- One half of the levelling arm in a car window lifter. It runs from the crossing with the lift arm to a ball in the glass rail.
- Datum: crossing axis, z = 0 on the lift arm's underside there, which is flat out to 34 mm diameter round a 24 mm bore.
- Through the bore comes the other half's cup, 23.85 mm across, its floor at z = -2.1. The two halves become one piece, and the lift arm turns between them with 0.15 mm of end play in all.
- Ball stud: 150 mm from the axis, 6 mm shank, seat facing down at z = -9, ball centre at -16.5.
- Load on the ball: 194 N square to the arm, and up to 203 N on the way to 50.5° off it.
- Away from the crossing, stay between z = -2.5 and z = -11.5.
- 50,000 a year, in a wet door.

The job is a light arm that starts high, at the lift arm's face, and runs 9 mm lower to its ball's seat. One pressing in 1.5 mm S355 does this: blanked, pressed, pierced and zinc plated.

At the crossing a round seat rises to a flat ring, which bears under the lift arm. Its middle is dished about 2 mm to meet the cup's floor. Four projection welds on a 14 mm circle join the two there. They carry 194 x 0.15 = 29 N m, about 1,040 N each. Since the cup's floor rests on the dish, the pressings set the end play, not the welder.

The arm tapers from about 35 mm near the seat to 20.6 mm at the tip, following the bending. The ball's offset also twists it by 194 x 8.25 mm = 1.6 N m. A 2.5 mm rib stiffens its length, and edges turned up 2.2 mm carry on past the rib's end.

CAD program (CadQuery, mm):

```python
"""Lower equalizer. z = 0 is the ball stud's seat, 9 mm below the brief's datum.

The levels LOWER_Z to RING_Z count from 22.5 mm below that datum.
Drawn as welded: the four weld projections are melted down.
"""

import math
import cadquery as cq

LINK, RIB_H, RIB_R = 150, 2.5, 2.6
EQUALIZER_FLANGE = (2.2, 35, 19.2, 11.5)
ARM_T, EQUALIZER_T = 2, 1.5
EQUALIZER_OUTLINE, EQUALIZER_RIB = [(LINK + 8, 10.3, 10), (LINK - 18, 13, 30), (0, 17.5, 0)], [(LINK - 10, 6.5, 6), (0, 9.5, 6)]
EQUALIZER_BLEND = 200
EQUALIZER_TOOL_HOLE = 48
CUP_DEEP = 4.2
SEAT_R = 20
SEAT_DISH = 13.3
LOWER_HEAD = 22
WELD_PLAY = 0.15
TIP_HOLE = 6
TOOL_HOLE = 6
LOWER_Z = 13.5
ARM_Z = 20
PANEL_Z = ARM_Z + RIB_H
SECTOR_Z = PANEL_Z + ARM_T
RING_Z = (PANEL_Z - WELD_PLAY / 2, SECTOR_Z + WELD_PLAY / 2)  # the equalizer's two flat rings, under and on the lift arm


def rounded(*corners):
    """A face through the corners (x, y, radius), taken anticlockwise."""
    points = [corner[:2] for corner in corners]
    face = cq.Sketch().polygon(points + points[:1])
    for x, y, radius in corners:
        if radius:
            face = face.reset().vertices(cq.selectors.NearestToPointSelector((x, y, 0))).fillet(radius)
    return face.reset()


def mirrored(corners):
    return [(x, -y, radius) for x, y, radius in reversed(corners)]


def both_sides(corners):
    return rounded(*corners, *mirrored(corners))


def below(height):
    return cq.Workplane(origin=(200, 0, height - 20)).box(600, 300, 40)


def embossed(form, skin, outline, level, rise, slope, radius):
    """Raises or sinks a blended pad. All sizes hold in the middle of the sheet."""
    way, foot = math.copysign(1, rise), level + skin
    wires = outline.reset().wires().val().offset2D(way * skin * math.tan(math.radians(slope / 2)))
    pad = cq.Workplane().add(wires).toPending().extrude(abs(rise), taper=90 - slope)
    if rise > 0:
        pad = pad.translate((0, 0, foot))
        result = form.union(pad)
    else:
        pad = pad.mirror("XY").translate((0, 0, foot))
        result = form.cut(pad)
    pad_shape = pad.val()
    for height, blend in ((foot + rise, radius + way * skin), (foot, radius - way * skin)):
        result = (
            result.edges()
            .filter(lambda e: abs(e.Center().z - height) < 0.01 and e.distance(pad_shape) < 0.001)
            .fillet(blend)
        )
    return result


def with_flanges(form, skin, thickness, tip, flange):
    """Turns the edges beside an arm's tip; they carry the stud's bending moment past the end of the rib."""
    rise, slope, across, angle = flange
    for side in (1, -1):
        outline = (
            cq.Sketch()
            .push([(tip - 3, side * across)])
            .rect(50, 20, angle=-side * angle)
            .reset()
            .vertices()
            .fillet(6)
        )
        form = embossed(form, skin, outline, thickness / 2, rise, slope, RIB_R)
    return form


def keyhole(corners, radius, blend):
    return both_sides(corners).circle(radius).reset().clean().vertices("<X").fillet(blend).reset()


def lower_equalizer_plan():
    plan = keyhole(EQUALIZER_OUTLINE, LOWER_HEAD, EQUALIZER_BLEND)  # a long blend, where the arm is bent most
    for x, d in ((EQUALIZER_TOOL_HOLE, TOOL_HOLE), (LINK, TIP_HOLE)):
        plan = plan.push([(x, 0)]).circle(d / 2, mode="s").reset()
    return plan


def lower_equalizer_form(skin):
    """The seat's flat ring bears under the lift arm; the cup is welded in its dished middle"""
    middle, high = EQUALIZER_T / 2, RING_Z[0] - LOWER_Z - EQUALIZER_T
    rib = embossed(below(middle + skin), skin, both_sides(EQUALIZER_RIB), middle, RIB_H, 50, RIB_R)
    seat = embossed(below(middle + skin), skin, cq.Sketch().circle(SEAT_R), middle, high, 76, 2.2)
    seat = embossed(seat, skin, cq.Sketch().circle(SEAT_DISH), middle + high, RING_Z[1] - CUP_DEEP - RING_Z[0], 50, 2.2)
    return with_flanges(rib.union(seat), skin, EQUALIZER_T, LINK, EQUALIZER_FLANGE)


thickness = EQUALIZER_T
plan = lower_equalizer_plan()

upper, lower = lower_equalizer_form(thickness / 2), lower_equalizer_form(-thickness / 2)
result = cq.Workplane().placeSketch(plan).extrude(30, both=True).intersect(upper).cut(lower)
```
